In a toy gearbox, a 36-tooth gear of module 0.5 takes the drive from a 10-tooth pinion at 11.65 mm centres and passes up to 48 N mm to a knurled 2 mm steel shaft, which it must also keep in place endwise between two walls 7.3 mm apart. Measured from the inner wall, the pinion lies from 0.1 to 2.9 mm, and the 16 mm wheel on the same pin turns from 2.9 to 4.6 mm, so beyond 2.9 mm only a radius of 3.65 mm is free round the shaft. The box is greased and used indoors, and 100,000 gears are needed a year.

The gear has to be wide at one end and slim at the other, so I make it a thin wheel on a long hub, moulded in acetal.

The wheel is 1.7 mm thick and sits in the middle of the pinion's 2.8 mm, with 0.55 mm spare at each side. End play and moulding scatter then never cost tooth width. Its outer face also stays 0.55 mm clear of the wheel that turns above it.

The hub is 7.1 mm long, which leaves 0.2 mm of play between the walls and locates the shaft without clips or washers. Its radius is about 2 mm, well inside the free 3.65 mm.

A bore of 1.96 mm makes the shaft's knurl bite and carry the torque. At 48 N mm the teeth carry only 48 / 9 = 5.3 N. The gate lies in a 0.3 mm groove across the hub's end, so its scar can't rub on the wall.

CAD program (FreeCAD, mm):

```python
"""Centre gear."""

import math
import FreeCAD as App
import Part
from FreeCAD import Vector

PITCH = 8
DRAFT = 0.6
LEAN = math.tan(math.radians(DRAFT))
MODULE = 0.5
CENTRE_TEETH = 36
BACKLASH = 0.1
PRESSURE = 20
FACE = 1.7
CLUSTER_BOSS = 0.3
PINION_L = 2.8
HUB_R = 2
CLUSTER_L, CLUSTER_STEP = CLUSTER_BOSS + FACE + PINION_L, 2.3  # length of the pinion with its wheel, and what the hub adds to it
GATE_GROOVE_W, GATE_GROOVE = 1.2, 0.3  # across a gear's thrust face: it holds grease, and sinks the gate's scar
CHAMFER = 0.3
SHAFT_D = 2
KNURL_GRIP = 0.04


def teeth(count, module):
    """An involute spur gear's outline, with a tooth on +x."""
    pressure, pitch = math.radians(PRESSURE), module * count / 2
    base, root = pitch * math.cos(pressure), pitch - module * 1.25
    tip, start = pitch + module, max(base, root)

    def involute(angle):
        return math.tan(angle) - angle

    def half(r):
        return (math.pi / 2 - BACKLASH) / count + involute(pressure) - involute(math.acos(base / max(r, base)))

    def point(r, k, side):
        a = 2 * math.pi * k / count + side * half(r)
        return Vector(r * math.cos(a), r * math.sin(a), 0)

    edges = []
    for k in range(count):
        if start > root:
            edges.append(Part.LineSegment(point(root, k, -1), point(start, k, -1)).toShape())
        edges.append(Part.Arc(*(point(r, k, -1) for r in (start, (start + tip) / 2, tip))).toShape())
        edges.append(Part.LineSegment(point(tip, k, -1), point(tip, k, 1)).toShape())
        edges.append(Part.Arc(*(point(r, k, 1) for r in (tip, (start + tip) / 2, start))).toShape())
        if start > root:
            edges.append(Part.LineSegment(point(start, k, 1), point(root, k, 1)).toShape())
        edges.append(Part.LineSegment(point(root, k, 1), point(root, k + 1, -1)).toShape())
    return Part.Face(Part.Wire(edges))


def pilot(d, length):
    """A hole along z with a lead-in at its mouth."""
    hole = Part.makeCylinder(d / 2, length)
    return hole.fuse(Part.makeCone(d / 2 + CHAMFER, d / 2, CHAMFER))


def boss(r, length):
    """A drafted post that has this radius at its top."""
    return Part.makeCone(r + LEAN * length, r, length)


def gate_groove(z):
    corner = Vector(-PITCH / 2, -GATE_GROOVE_W / 2, z - GATE_GROOVE)
    return Part.makeBox(PITCH, GATE_GROOVE_W, GATE_GROOVE, corner)


def make_centre_gear():
    """It is pressed on the shaft. z = 0 is the hub's inner end, 0.1 mm from the inner wall; the hub's other end lies as far from the outer wall."""
    low, length = (PINION_L - FACE) / 2, CLUSTER_L + CLUSTER_STEP
    wheel = teeth(CENTRE_TEETH, MODULE).extrude(Vector(0, 0, FACE)).translated(Vector(0, 0, low))
    piece = boss(HUB_R, length).fuse(wheel)
    piece = piece.cut(pilot(SHAFT_D - KNURL_GRIP, length)).cut(gate_groove(length))
    return piece.removeSplitter()


result = make_centre_gear()
Part.show(result)
```
